In a servo motor's front flange, something must hold the outer ring of a 6208 bearing in its seat when transport shocks push a 7 kg rotor with 690 N. Take the ring's free face as datum. The ring is 80 mm outside and about 69 mm inside its shoulder; the inner ring and a 48 mm shaft turn within it at 4,340 rpm. The flange's hub face lies 0.25 mm below the datum, 0.07 mm at the least, with four M5 threads at quarter turns on a 56 mm radius. Outside each thread stands a ledge, 1.5 mm high; the four form a bore of 128.4 mm. Potted windings begin 7 mm above the datum, and nothing may touch them. The space is dry and reaches 115 C. Yearly need: 3,000.

A flat ring does this job, so it is laser cut from 4.76 mm S355, drilled and countersunk in a jig, and zinc plated.

The 70 mm bore bears on the outer ring only and stays well clear of the inner one. The 128 mm rim drops into the flange's pilot with 0.2 mm of play all round, which centres the bore on the bearing.

Because the bearing stands proud, the plate meets it before it meets the hub. The screws, 16 mm outside the ring's edge, then spring the plate down by up to 0.25 mm. That keeps the ring clamped whatever the tolerances, where a plate resting on the hub would leave it loose. A shock of 690 N is only about 170 N a screw.

Countersunk M5 heads lie flush. They sink 2.85 mm and leave 1.9 mm of straight hole below. With the plate's top at 4.76 mm, the windings are 2.2 mm away.

The model, in build123d:

```python
"""Bearing retainer."""

from build123d import *

ABUTMENT_D = 70
RETAINER_D = 128
RETAINER_T = 4.76
RETAINER_SCREW_R = 56
RETAINER_SCREWS = 4
SUNK_HOLE_D, SUNK_HEAD_D = 5.5, 11.2  # ISO 10642 M5
UP = (Align.CENTER, Align.CENTER, Align.MIN)

with BuildPart() as retainer:
    Cylinder(RETAINER_D / 2, RETAINER_T, align=UP)
    Hole(ABUTMENT_D / 2)
    with Locations((0, 0, RETAINER_T)), PolarLocations(RETAINER_SCREW_R, RETAINER_SCREWS):
        CounterSinkHole(SUNK_HOLE_D / 2, SUNK_HEAD_D / 2, counter_sink_angle=90)

result = retainer.part
```
